This plate closes the front of a mains-fed control box and carries the mains switch, a relay and an earth connection. With the datum in the middle of its lower edge, two side profiles end against its back, centred at ±57 mm and 41 mm up, each 20 mm wide and 60 mm high with an M5 thread in its end. The round switch needs a 20 mm hole, has 10 mm of thread and takes a nut 24 mm across flats and 3 mm thick; the relay has a body 28 x 21.5 mm and two M3 screws 38 mm apart; the earth lug takes an M4 screw. Users should see no fixings for the relay or the earth; 400 a year.

Hidden fixings call for blind threads, and the switch calls for a thin wall. One milled plate of 6061-T6, 15 mm thick and painted, gives both.

The M4 earth hole is drilled 9.1 mm deep and the relay's M3 holes 8.5 mm, all from the back, so the front stays unbroken. The relay stands on end, 27 mm right of the middle, and the earth screw sits 14 mm right and 18 mm up, lower than the relay's flange. Paint under the earth lug would insulate it, and a live wire that came loose could then leave the front live. So the M4 thread and a circle 10 mm across round it on the back are masked before painting, and stay bare metal, 1 mm beyond the lug's 8 mm ring all round. Masking has no shape, so the program carries it as a note at the hole.

Through 15 mm the switch's 10 mm thread would never reach its nut. A pocket 52 x 54 mm behind it leaves a 3 mm wall, so wall and nut together take 6 mm of thread. The pocket also gives room to turn the nut.

The outline is 146 x 82 mm with 6 mm corners, 6 mm wider than the profiles on each side. Two 5.5 mm holes pass the M5 screws.

CAD program (build123d, mm):

```python
"""Front plate."""

from build123d import *

FRONT = (0, -1, 0)
BACK = (0, 1, 0)
UP = (0, 0, 1)
SIDES = (-1, 1)
BELOW = (Align.CENTER, Align.CENTER, Align.MAX)
PITCH = {3: 0.5, 4: 0.7, 5: 0.8, 6: 1, 8: 1.25, 10: 1.5}
CLEARANCE = {3: 3.4, 4: 4.5, 5: 5.5, 6: 6.6, 8: 9}
BOX_FRONT_W, BOX_H, BOX_FRONT_T, BOX_R = 146, 82, 15, 6
BOX_SIDE_X = 57
FRONT_POCKET_W, FRONT_POCKET_H, FRONT_POCKET_R, FRONT_WALL = 52, 54, 8, 3  # behind the switch
FRONT_EARTH, FRONT_TAP = (14, BOX_FRONT_T, 18), 7
RELAY_AT = (27, BOX_FRONT_T, 47)
RELAY_BOLTS = 38
RELAY_FLANGE = 2
ROCKER_X, ROCKER_D, PANEL_PLAY = -18, 20, 0.2


def at(point, way=UP, side=None):
    """A place at the point, with its z along way and its x along side."""
    return Plane(point, x_dir=side, z_dir=way).location


def holes(points, way, d, depth, lead=0):
    """Holes into the face that looks along way, with a 45 degree lead-in."""
    with Locations(*[at(p, way) for p in points]):
        Cylinder(d / 2, depth, align=BELOW, mode=Mode.SUBTRACT)
        if lead:
            Cone(d / 2, d / 2 + lead, lead, align=BELOW, mode=Mode.SUBTRACT)


def tap_drill(size):
    return round(size - PITCH[size] + 0.01, 1)


def drilled_depth(size, thread):
    return thread + 3 * PITCH[size]


def tapped(points, way, size, depth):
    """Blind tapped holes: the drill goes three pitches past the thread."""
    holes(points, way, size, depth)
    holes(points, way, tap_drill(size), drilled_depth(size, depth))


FRONT_SCREWS = [(s * BOX_SIDE_X, 0, BOX_H / 2) for s in SIDES]
ROCKER_AT = (ROCKER_X, 0, BOX_H / 2)
RELAY_SCREWS = [(s * RELAY_BOLTS / 2, 0, RELAY_FLANGE) for s in SIDES]
RELAY_TAPS = [(*RELAY_AT[:2], RELAY_AT[2] + x) for x, _, _ in RELAY_SCREWS]


def front_outline(w=BOX_FRONT_W, h=BOX_H, r=BOX_R):
    with BuildSketch(Plane.XZ) as outline:
        with Locations((0, BOX_H / 2)):
            RectangleRounded(w, h, r)
    return outline.sketch


with BuildPart() as piece:
    extrude(front_outline(), BOX_FRONT_T, dir=BACK)
    extrude(Pos(ROCKER_X, FRONT_WALL, 0) * front_outline(FRONT_POCKET_W, FRONT_POCKET_H, FRONT_POCKET_R), BOX_FRONT_T, dir=BACK, mode=Mode.SUBTRACT)
    holes([ROCKER_AT], FRONT, ROCKER_D + PANEL_PLAY, FRONT_WALL)
    holes(FRONT_SCREWS, FRONT, CLEARANCE[5], BOX_FRONT_T)
    tapped([FRONT_EARTH], BACK, 4, FRONT_TAP)  # mask the thread and a 10 mm circle round it before painting: the earth lug needs bare metal
    tapped(RELAY_TAPS, BACK, 3, FRONT_TAP)

result = piece.part
```
